This is the first bone of a tendon-driven prosthetic finger. At the knuckle it turns on a 3 mm axle held in a 7 mm wide tongue of the palm, whose notch face slopes back at 52.5°. The next bone turns with a 3 mm pin 29 mm further on, which is pressed into its fork; this fork is 7.6 mm wide inside, with a face sloping at 33°. Both joints bend 85° and must stop when straight. A 0.8 mm tendon leaves the palm 8 mm from the axle on the gripping side, and should close the knuckle first. A 1.5 mm elastic cord runs 4.5 mm behind the pins. Two spare channels of 1.5 mm run from the palm to the fingertip, 6 mm in front of the pins and 4.3 mm to either side of the middle. The tendon pulls 71 N, or 214 N if the motor stalls, and a 20 N sideways knock may land 73 mm from the axle. Fingers stand 18 mm apart. Thirty are needed a year.

Thirty a year suits filament printing in PLA. The piece is printed on its back, so a sideways knock (20 × 73 = 1.5 N m) bends it along the layers.

It is 17 mm wide, which leaves 1 mm between fingers. The fork is 7.6 mm inside, with 4.7 mm cheeks, and the far tongue is 7 mm. Its own faces slope at 33° at the fork and 52.5° at the tongue, so each joint has 85.5° of room for its 85°. Square heels behind the pins stop both joints when straight.

The tendon runs over lips of 2.5 mm radius. Their centres lie 11.5 mm from the knuckle and 8 mm from the next pin, so the knuckle has the longer arm and leads. All pin holes are drilled to 3.2 mm, because this bone turns freely on both pins. The elastic has a 2 mm channel along the back.

CAD program (OpenSCAD, mm):

```openscad
// Finger base.

$fn = 96;
eps = 0.01;

LEAD_IN = 0.4;
FINGER_W = 17;
FINGER_FRONT = 9;
FINGER_BACK = 7;
KNUCKLE_R = 3.5;
KNUCKLE_GAP = 0.3;
HEEL = 3.75;  // the heel stops the joint when straight
TONGUE_W = 7;
FORK_W = 7.6;
TONGUE_SLOPE = 52.5;  // the two faces of a joint's notch
FORK_SLOPE = 33;
PIN_FREE = 3.2;
CORD_HOLE = 2;  // the width of the cords' channels
TENDON_WAY = 1.8;  // the height of the tendon's channel
LIP_R = 2.5;  // the round lips that the tendon runs over
KNUCKLE_LIP = 11.5;  // from a pin to the centres of its two lips; the knuckle has the longer arm, and so closes first
JOINT_LIP = 8;
ELASTIC_Y = KNUCKLE_R + CORD_HOLE / 2;  // the elastic lies on the round back of each tongue
SPARE_Y = -6;
SPARE_Z = 4.3;
SPARE_D = 1.5;
length = 29;

// The centre of a tendon's lip, on the notch face that leaves the pin at x with that slope.
function lip(x, reach, slope) = [x + reach * sin(slope), -reach * cos(slope)];

// A hole along z, through the whole width.
module pin_hole(x) {
    translate([x, 0, 0])
        cylinder(d = PIN_FREE, h = FINGER_W + 2 * eps, center = true);
}

// A chamfer at the upper mouth of the fork's pin hole.
module lead_in() {
    translate([0, 0, FINGER_W / 2 - 2 * LEAD_IN])
        cylinder(r1 = PIN_FREE / 2 - LEAD_IN, r2 = PIN_FREE / 2 + LEAD_IN + eps, h = 2 * LEAD_IN + eps);
}

// Clears the way for the round knuckle and square heel of the next segment.
module knuckle_room(x, z, width) {
    r = KNUCKLE_R + KNUCKLE_GAP;
    translate([x, 0, z])
        linear_extrude(width) {
            circle(r);
            translate([-r, 0])
                square([2 * r, FINGER_BACK + 1.3]);
        }
}

// The round end of a fork (way 1) or tongue (way -1), with its heel.
module knuckle(x, way) {
    root = -way * (KNUCKLE_R + 1);
    translate([x, 0]) {
        circle(KNUCKLE_R);
        polygon([[root, 0], [way * KNUCKLE_R, 0], [way * HEEL, FINGER_BACK], [root, FINGER_BACK]]);
    }
}

module side_profile() {
    polygon([
        [0, FINGER_BACK], [0, 0], [-FINGER_FRONT * tan(FORK_SLOPE), -FINGER_FRONT],
        [FINGER_FRONT * tan(TONGUE_SLOPE) - length, -FINGER_FRONT], [-length, 0], [-length, FINGER_BACK]
    ]);
    knuckle(0, 1);
    knuckle(-length, -1);
}

// The segment's section, with y and z as its coordinates.
module section() {
    half = FINGER_W / 2;
    hull() {
        for (way = [-1, 1]) {
            translate([-FINGER_FRONT + 1.5, way * (half - 1.5)])
                circle(1.5);
            translate([FINGER_BACK - 2.2 - 2.5 * tan(22.5), way * (half - 2.5)])
                circle(2.5);
        }
        translate([0, -(half - 2.2)])
            square([FINGER_BACK, 2 * (half - 2.2)]);
    }
}

module slot(start, end, r) {
    hull() {
        translate(start) circle(r);
        translate(end) circle(r);
    }
}

// The channel over a round lip at the fork, and over another at its far end.
module tendon_way(first, last) {
    way = (last - first) / norm(last - first);
    up = [way.y, -way.x];
    face = [sin(FORK_SLOPE), cos(FORK_SLOPE)];
    corner = first + face * (LIP_R + TENDON_WAY) / (face * up);
    angle = acos(face * way);
    centre = corner + (face + way) * LIP_R / sin(angle);
    tangent = LIP_R / tan(angle / 2);

    linear_extrude(CORD_HOLE, center = true) {
        intersection() {
            difference() {
                slot(first - 2 * way, last, LIP_R + TENDON_WAY);
                slot(first, last, LIP_R);
            }
            polygon([first - 8 * way, [first.x + 8, FINGER_BACK], [last.x - 8, FINGER_BACK], last + 8 * way]);
        }
        // a straight finger's tendon bears on the channel's other side at the knuckle
        difference() {
            polygon([centre, corner + tangent * face, corner + 0.1 * (corner - centre), corner + tangent * way]);
            translate(centre) circle(LIP_R);
        }
    }
}

// Opens a tongue's heel down to its eye, which the elastic wraps as the joint bends.
module elastic_way(x) {
    translate([x, 0, 0])
        linear_extrude(CORD_HOLE, center = true)
            difference() {
                translate([-KNUCKLE_R - 2, 0])
                    square([KNUCKLE_R + 2, KNUCKLE_R + CORD_HOLE]);
                circle(KNUCKLE_R);
            }
}

// Leads the tongue into the fork.
module fork_mouth() {
    inner = [KNUCKLE_R - 2 * LEAD_IN, FORK_W / 2 - LEAD_IN];
    outer = [KNUCKLE_R + LEAD_IN, FORK_W / 2 + 2 * LEAD_IN];
    translate([0, FINGER_BACK + eps, 0])
        rotate([90, 0, 0])
            linear_extrude(FINGER_BACK + KNUCKLE_R + eps)
                polygon([inner, outer, [outer.x, -outer.y], [inner.x, -inner.y]]);
}

difference() {
    intersection() {
        linear_extrude(FINGER_W, center = true)
            side_profile();
        translate([-length - 5, 0, 0])
            rotate([90, 0, 90])
                linear_extrude(length + 10)
                    section();
    }

    // the fork
    knuckle_room(0, -FORK_W / 2, FORK_W);
    pin_hole(0);
    lead_in();
    mirror([0, 0, 1]) lead_in();
    fork_mouth();

    // the sides of the tongue, and the spare holes
    for (way = [0, 1])
        mirror([0, 0, way]) {
            knuckle_room(-length, TONGUE_W / 2, FINGER_W - TONGUE_W / 2);
            translate([-length, SPARE_Y, SPARE_Z])
                rotate([0, 90, 0])
                    cylinder(d = SPARE_D, h = length);
        }

    // the cords
    tendon_way(lip(0, KNUCKLE_LIP, -FORK_SLOPE), lip(-length, JOINT_LIP, TONGUE_SLOPE));
    translate([-length - eps, ELASTIC_Y - CORD_HOLE / 2, -CORD_HOLE / 2])
        cube([length + eps, CORD_HOLE, CORD_HOLE]);
    elastic_way(-length);

    pin_hole(-length);
}
```
